One rod in each lower leg links a motor's crank to the heel and helps tilt the foot. Take the centre of the upper ball joint as datum: the lower ball's centre lies 211.2 mm away in a straight line. Both joints are bought rod ends with a female M5 thread, 10 mm deep. The face of each lies 27 mm from its ball's centre, and your part joins the two. The crank's peak torque is 33.5 N m. Its effective arm is 27.5 mm with the foot level and 18.5 mm with the toes 30° down, so plan for 1.8 kN of push and pull, reversing at every step. The balls keep bending out of it. It works in the open behind the ankle, where dust and wet shoes reach it. The distance between the balls sets the foot's zero position, so it should not depend on how far someone turns a thread. Yearly need: 600.

Pushing decides the thickness. A 6.35 mm bar between balls 211 mm apart buckles at π² x 196,000 x 79.8 / 211.2² = 3.5 kN, 1.9 times the load. A 5 mm bar would buckle at about 1.3 kN, below the load.

I choose ground bar of stainless 17-4 PH, bought already aged to H1025: it endures the reversing load, and needs no plating beside wet shoes. The bar keeps its ground diameter, and only the ends are turned and rolled.

The body is 211.2 − 2 x 27 = 157.2 mm long between two square shoulders. Each rod end is screwed up to its shoulder, and one is turned back by half a turn at most to stand square to the other. Adhesive in both threads locks them there. So the turned length sets the distance between the balls to within 0.4 mm. The M5 ends are 9 mm long and stay clear of the bottom of the 10 mm threads. A relief 1.5 mm long and 3.9 mm thick lets the shoulder seat. It is the weakest section: 1,810 / 11.9 = 152 MPa. Reversing at every step, that is too much for stainless 303, which turns more easily but endures only about 240 MPa: sharp corners at the relief would raise it to about 2.1 x 152 = 319 MPa, a cut thread would see 2.8 x 1,810 / 14.2 = 357 MPa, and the ends would crack. 17-4 PH endures about 500 MPa. The relief's corners are rounded to 0.4 mm and see about 1.9 x 152 = 289 MPa. The threads are rolled after ageing and see 3 x 1,810 / 14.2 = 382 MPa, so the steel endures 1.3 times the worst stress. At the shoulder the rounded corner is 3.9 + 2 x 0.4 = 4.7 mm across. It goes into the countersunk mouth of the rod end's thread, which must be at least 5 mm wide: the order for the rod ends has yet to ask for that.

The model, in FreeCAD:

```python
"""Long ankle rod. It lies along z with its lower shoulder at z = 0; the upper ball's centre, the brief's datum, is at z = 184.2."""

import math
import FreeCAD as App
import Part
from FreeCAD import Vector

SHIN = 288


def turned(profile):
    """A solid turned about z from the corners (diameter, z) of its profile."""
    points = [Vector(d / 2, 0, z) for d, z in profile]
    face = Part.Face(Part.makePolygon(points + points[:1]))
    return face.revolve(Vector(0, 0, 0), Vector(0, 0, 1), 360)


ANKLE_DRIVES = (-86, -152)  # below the knee
POST = 8
CRANK_R = 28
CRANK_BOSS = 6.4
CRANK_Y = 20
ROD_END_H, ROD_D, ROD_THREAD = 27, 6.35, 9
RELIEF_D, RELIEF_R = 3.9, 0.4  # the relief at each shoulder, and the radius of its corners, against fatigue
ROD_PIN_D = 7.938
UPPER_BALL, LOWER_BALL = (11.1, 8, 18, 6, 5), (17.5, 18, 23, 5.5, ROD_PIN_D)  # ball, its width, eye, its width, bore
BALL_X, BALL_Y = POST + LOWER_BALL[1] / 2, CRANK_Y + CRANK_BOSS + UPPER_BALL[1] / 2
HEEL_BALL = Vector(BALL_X, 32, -5)
ANKLE_CRANKS = [(s, Vector(0, CRANK_Y, SHIN + z), 8) for s, z in zip((1, -1), ANKLE_DRIVES)]


def rod_line(crank, ball):
    """The centres of a rod's upper and lower ball."""
    side, drive, angle = crank
    a = math.radians(angle)
    upper = drive + Vector(side * CRANK_R * math.cos(a), BALL_Y - CRANK_Y, CRANK_R * math.sin(a))
    return upper, Vector(side * ball.x, ball.y, ball.z)


def rod_profile(crank, ball):
    upper, lower = rod_line(crank, ball)
    length = (upper - lower).Length - 2 * ROD_END_H
    chamfer = 0.5
    end = [
        (0, -ROD_THREAD),
        (5 - 2 * chamfer, -ROD_THREAD),
        (5, -ROD_THREAD + chamfer),
        (5, -1.5),
        (RELIEF_D, -1.5),
        (RELIEF_D, 0),
        (ROD_D, 0),
    ]
    return end + [(d, length - z) for d, z in end[::-1]]


crank = ANKLE_CRANKS[0]
ball = HEEL_BALL

part = turned(rod_profile(crank, ball))  # from 17-4 PH bar that is already aged to H1025; the M5 threads are rolled
relief_edges = [e for e in part.Edges if isinstance(e.Curve, Part.Circle) and abs(e.Curve.Radius - RELIEF_D / 2) < 0.01]
result = part.makeFillet(RELIEF_R, relief_edges)
Part.show(result)
```
